The core carries the magnets of a four-pole rotor and closes their magnetic circuit.

- Shaft: a 12 mm collar stops the core. From there the seat is 10.02 mm for 12 mm, then 9.96 mm.
- Twelve magnets in four rows of three, 90° apart. Each is 13.5 mm wide, 20 mm long and 4 mm thick at its middle, with a flat base and a crowned top.
- A sleeve of 26.4 mm bore goes over the magnets, 62 mm long like the stator.
- Magnets go in unmagnetised, and are then magnetised in a fixture that must find the poles.
- 1,800 rpm, 1 N m peak, 2,000 a year.

Flux in a rotor core is nearly steady, so solid steel serves and no sheets are needed. I use 11SMnPb30, turned from bar to 24 × 62 mm, drilled and reamed to 10 mm, with four pockets milled one after another.

Each pocket floor lies 9.1 mm from the axis. With a thin glue line the magnet's crown reaches 13.13 mm, just inside the sleeve's 13.2. The pocket is 13.6 mm wide and 60.4 mm long, a tenth of a millimetre over the magnets at each gap. Lips about 0.8 mm high take the torque sideways, and 0.8 mm end walls place the row lengthwise.

A round cutter leaves round corners, which would lift a square magnet. So a 6 mm cut runs right across each end of the pocket. Over the ribs left between the pockets, gaps remain between the magnet rows, by which the magnetising fixture can find the poles.

CAD program (build123d, mm):

```python
"""Rotor core. Each pole's magnets lie in a pocket, between two lips and two end walls; cross cuts free its corners."""

import math
from build123d import *

BARE_STACK_L = 58
LEAD_IN = 0.5
STACK_SEAT = 2
STACK_L = BARE_STACK_L + 2 * STACK_SEAT
POLES = 4
MAGNETS_IN_ROW = 3
MAGNET_L = 20
MAGNET_W = 13.5
MAGNET_GAP = 0.1
POLE_ANGLES = [k * 360 / POLES for k in range(POLES)]
CORE_D = 24
CORE_BORE = 10
POCKET_R, POCKET_W, POCKET_L, POCKET_RELIEF = 9.1, MAGNET_W + MAGNET_GAP, MAGNETS_IN_ROW * (MAGNET_L + MAGNET_GAP) + MAGNET_GAP, 6


def polar(r, angle):
    return r * math.cos(math.radians(angle)), r * math.sin(math.radians(angle))


def radial(r, angle, z):
    """A place on a round wall, with z pointing outward and x along the axis."""
    return Plane((*polar(r, angle), z), x_dir=(0, 0, 1), z_dir=(*polar(1, angle), 0)).location


def chamfered(outline):
    """The (r, z) corners of a turned outline whose rows are (diameter, z) or (diameter, z, chamfer)."""
    corners = [Vector(row[0] / 2, row[1]) for row in outline]
    points = []
    for k, (corner, row) in enumerate(zip(corners, outline)):
        neighbours = (corners[k - 1], corners[(k + 1) % len(corners)])
        points += [corner + (n - corner).normalized() * row[2] for n in neighbours] if len(row) > 2 else [corner]
    return [(p.X, p.Y) for p in points]


def half_section(outline):
    with BuildSketch(Plane.XZ) as sketch:
        with BuildLine():
            Polyline(chamfered(outline), close=True)
        make_face()
    return sketch.sketch


def ring_outline(outside, bore, length, edge=None):
    rows = [(bore, 0), (outside, 0), (outside, length), (bore, length)]
    return [(*row, edge) for row in rows] if edge else rows


CORE_OUTLINE = ring_outline(CORE_D, CORE_BORE, STACK_L, LEAD_IN)

with BuildPart() as core:
    revolve(half_section(CORE_OUTLINE), Axis.Z)
    for angle in POLE_ANGLES:
        with BuildSketch(Plane(radial(POCKET_R, angle, STACK_L / 2))):
            Rectangle(POCKET_L, POCKET_W)
            with GridLocations(POCKET_L - POCKET_RELIEF, 0, 2, 1):
                Rectangle(POCKET_RELIEF, CORE_D)
        extrude(amount=CORE_D / 2 - POCKET_R + 1, mode=Mode.SUBTRACT)

result = core.part
```
